A wafer spindle rises 50 mm through a deck to fetch its wafer. Its housing carries bearings and seals, and slides in a bush. Heights are from the deck's top, spindle lowered.

- The bush has a 56.2 mm bore and reaches from 0 to -17. Above the deck the housing passes a 62 mm bore; the chuck's underside is at 58.
- Two 6003 bearings (35 outside, 10 wide) have their lower faces at 38 and -54. The upper one locates the shaft. The lower one floats under a wave spring 3 mm high.
- Two seals, 37 mm outside and 7 high, sit at -78 to -71 and -99 to -92. A vacuum hose with an M5 fitting enters between them at -85.
- An adaptor below meets the housing at -102, with a 50 mm recess 5 deep and four M5 bolts on a 70 mm circle.
- Under the deck a lifting cylinder stands 51 mm from the axis.
- 6,000 rpm; 60 a year.

Everything that matters is round and on one axis, so this is a turned part in 6061, drilled and tapped afterwards and anodised.

The neck is 56 mm across, which leaves 0.2 mm of play in the bush. It runs down to -68. Raised by 50 mm, the shoulder stands at -18, just 1 mm below the bush.

The upper seat is 34.99 mm, a light press. The lower one is 35.02 mm, so the spring can move that bearing. Between them a 30 mm bore leaves one shoulder for the upper bearing and another for the spring. Below, the bore opens to 37 mm for the seals, and the lower bearing passes it without touching.

The foot widens to 90 mm to hold four M5 threads, 6 mm clear of the cylinder. A 49.97 mm spigot, 4 mm high, centres it in the adaptor. The hose port has a small flat for its gasket.

CAD program (CadQuery, mm):

```python
"""Spindle housing. The upper bearing locates the shaft; the lower one floats under its spring, and passes freely through the seals' bore."""

import cadquery as cq

BEARINGS = {"626": (6, 19, 6), "608": (8, 22, 7), "6000": (10, 26, 8), "6003": (17, 35, 10)}
PRESS = 0.01  # off the bore that a bearing or a dowel is pressed into
SPIN_MOTOR = {"pilot": 50, "screw_circle": 70}
SPINDLE_TOP, SPINDLE_SHOULDER, SPINDLE_FOOT = 48, -68, -102
SPINDLE_BEARINGS_Z = (38, -54)
SPINDLE_PORT_Z = -85
SPINDLE_PORT_FACE = (12, -44)
SHAFT_SEAL = (37, 7)
SPINDLE_NECK = 56
REGISTER_D = SPIN_MOTOR["pilot"]
REGISTER_HIGH = 4
REGISTER_PLAY = 0.03
FLOATING_FIT = 0.02
PRELOAD_ROOM = 3

upper, lower, outside = SPINDLE_BEARINGS_Z[0], SPINDLE_BEARINGS_Z[1], BEARINGS["6003"][1]
seat, floating, seals, neck = (outside - PRESS) / 2, (outside + FLOATING_FIT) / 2, SHAFT_SEAL[0] / 2, SPINDLE_NECK / 2
spigot, end, spring = (REGISTER_D - REGISTER_PLAY) / 2, SPINDLE_FOOT - REGISTER_HIGH, lower + 10 + PRELOAD_ROOM

# A profile of (radius, z) revolved about z.
profile = [
    (seals + 1, end), (spigot, end), (spigot, SPINDLE_FOOT), (45, SPINDLE_FOOT),
    (45, SPINDLE_SHOULDER), (neck, SPINDLE_SHOULDER), (neck, SPINDLE_TOP - 2), (neck - 2, SPINDLE_TOP),
    (seat, SPINDLE_TOP), (seat, upper), (15, upper), (15, spring),
    (floating, spring), (floating, lower - 1), (seals, lower - 3), (seals, end + 2),
]
body = cq.Workplane("XZ").polyline(profile).close().revolve(360, (0, 0, 0), (0, 1, 0))

motor_holes = (
    cq.Workplane("XY", origin=(0, 0, SPINDLE_FOOT))
    .polarArray(SPIN_MOTOR["screw_circle"] / 2, 45, 360, 4)
    .circle(5 / 2)
    .extrude(22)
)

# M5 vacuum port, between the two seals
port = cq.Workplane("YZ", origin=(-45, 0, SPINDLE_PORT_Z)).circle(5 / 2).extrude(45)
port_face = (
    cq.Workplane("YZ", origin=(-46, 0, SPINDLE_PORT_Z))
    .circle(SPINDLE_PORT_FACE[0] / 2)
    .extrude(SPINDLE_PORT_FACE[1] + 46)
)

result = body.cut(motor_holes).cut(port).cut(port_face)
```
